- Tells the user which ink the cartridge holds.
- Position in mm: x from the nozzle end, y from the contact wall, z from mid-width.
- It sticks to a painted steel side cover at z 9.6 and to the plastic edge at y 60, which runs from z 9.6 to −9.6.
- A clip-on cap slides over the cover up to y 8.6.
- A finger grip rises from the edge at x 75.4.
- Air enters the cartridge by a gap in the cover's seam at x 29.9 to 34.1, near y 59; it must stay open.
- A locating pad on the opposite side, at (58, 59.25), must stay bare.
- The printer's slot leaves 0.6 over the cover.
- Handled with inky gloves; 500,000 a year.

Adhesive white polyester film with clear polyester over the print, 0.1 mm thick in all, takes little of the 0.6 mm free in the slot. It is cut on a steel-rule die and rolled over the edge. Bare card would soak up ink from a glove, and a stain could hide the ink's name.

Along x it runs from 34.8 to 74.6 mm: just past the air gap at one end and 0.8 mm short of the grip at the other. The usual error in placing a label is about 0.5 mm, so with only 0.1 mm left at the grip, that end could ride up the grip's foot and lift. On the cover it starts at y 12.7 mm, 4.1 mm clear of the cap, so the cap's edge can't scrape it up.

It wraps 16 mm down the 19.2 mm edge, which gives a second panel to read when cartridges stand side by side. It stops 3.2 mm short of the opposite side and its locating pad.

The free corners are rounded to 0.8 mm, since square ones lift first under a glove.

CAD program (CadQuery, mm):

```python
"""Label."""

import cadquery as cq

DEPTH = 60
WIDTH = 19.2
HALF = WIDTH / 2
# The thickness is that of the white polyester, the clear polyester over its print, and their adhesive
LABEL_X0, LABEL_X1, LABEL_Y, LABEL_T, LABEL_R = 34.8, 74.6, 12.7, 0.1, 0.8
LABEL_WRAP, LABEL_BEND = 16, 0.3

top, back = HALF + LABEL_T, DEPTH + LABEL_T
label = (
    cq.Workplane("YZ", origin=(LABEL_X0, 0, 0))
    .moveTo(LABEL_Y, HALF)
    .lineTo(DEPTH - LABEL_BEND, HALF)
    .tangentArcPoint((DEPTH, HALF - LABEL_BEND), relative=False)
    .lineTo(DEPTH, HALF - LABEL_WRAP)
    .lineTo(back, HALF - LABEL_WRAP)
    .lineTo(back, HALF - LABEL_BEND)
    .tangentArcPoint((DEPTH - LABEL_BEND, top), relative=False)
    .lineTo(LABEL_Y, top)
    .close()
    .extrude(LABEL_X1 - LABEL_X0)
    .edges("(|Z and <Y) or (|Y and <Z)")
    .fillet(LABEL_R)
)

result = label
```
